Each of an aircraft's six lift motors hangs under a square aluminium tube, 20 mm high with 1 mm walls, and this part holds it there from above. The motor's M8 stem comes up through the bottom wall and ends 16 mm above that wall's inner face. The top wall has a 12 mm hole in line with it. Above the tube a thin plastic fairing ends 11.7 mm up, with a 15 mm hole that must stay covered while the fairing shifts up to 1.5 mm. The motor pushes up with 26 N and shakes; its torque is taken by a dowel elsewhere. The part is seen from outside and must undo for service. Yearly need: 72.

A plain nut on top of the tube would squeeze its 1 mm walls together. This one has a sleeve 31 mm long that passes through the top wall and stands on the inside of the bottom one, so only that wall is clamped. With 11.95 mm in the 12 mm hole the top wall still guides it, and the motor is held at two heights.

Being round throughout, it is turned from 6061-T6 and anodised. The M8 thread starts 3.5 mm in, behind a relief of 8.4 mm, and ends at 19 mm. The stem reaches 16 mm, so it never bottoms and has about 12 mm of engagement. Nothing in the nut's shape stops it from shaking loose, and the motor would then drop. So at every fitting the clean thread gets medium threadlocker of a grade that cures on anodised aluminium, and a day to cure before the motor runs; the spanner can still undo it.

The head is 20 mm across and 3.5 mm thick. It overlaps the fairing's hole by 2.5 mm, more than the 1.5 mm shift, and stays 0.3 mm above the fairing so that it doesn't press on it. Two 1.8 mm holes, 16 mm apart, take a pin spanner.

CAD program (build123d, mm):

```python
"""Mount cap. The nut of a lift mount, tightened with a pin spanner. Its sleeve is guided in the tube's top wall and clamps
only the bottom wall on the mount's flange, whatever the tube's height. Its thread is set with medium threadlocker at every fitting."""

from build123d import *

BOOM_Z = 310
CAP_Z, CAP_D, CAP_H = 332, 20, 3.5
TUBE = 20
TUBE_WALL = 1
TUBE_TOP = BOOM_Z + TUBE / 2
STEM_D = 8
CAP_RELIEF, CAP_THREAD, CAP_DRILL = (8.4, 3.5), 19, (6.8, 27)
SLEEVE_D, SLEEVE_PLAY, SPANNER_R = 12, 0.05, 8
CAP_SLEEVE = CAP_Z - TUBE_TOP + TUBE - TUBE_WALL
SPANNER_HOLES = [(-SPANNER_R, 0), (SPANNER_R, 0)]

top, r, (relief, deep), (drill, floor) = CAP_SLEEVE + CAP_H, (SLEEVE_D - SLEEVE_PLAY) / 2, CAP_RELIEF, CAP_DRILL
with BuildPart() as cap:
    with BuildSketch(Plane.XZ):
        Polygon((0, floor), (drill / 2, floor), (drill / 2, CAP_THREAD), (STEM_D / 2, CAP_THREAD), (STEM_D / 2, deep), (relief / 2, deep),
                (relief / 2, 0), (r - 0.3, 0), (r, 0.3), (r, CAP_SLEEVE), (CAP_D / 2, CAP_SLEEVE), (CAP_D / 2, top - 0.5),
                (CAP_D / 2 - 0.5, top), (0, top), align=None)
    revolve(axis=Axis.Z)
    with Locations(*[(x, y, top) for x, y in SPANNER_HOLES]):
        Hole(0.9, CAP_H + 1)

result = cap.part
```
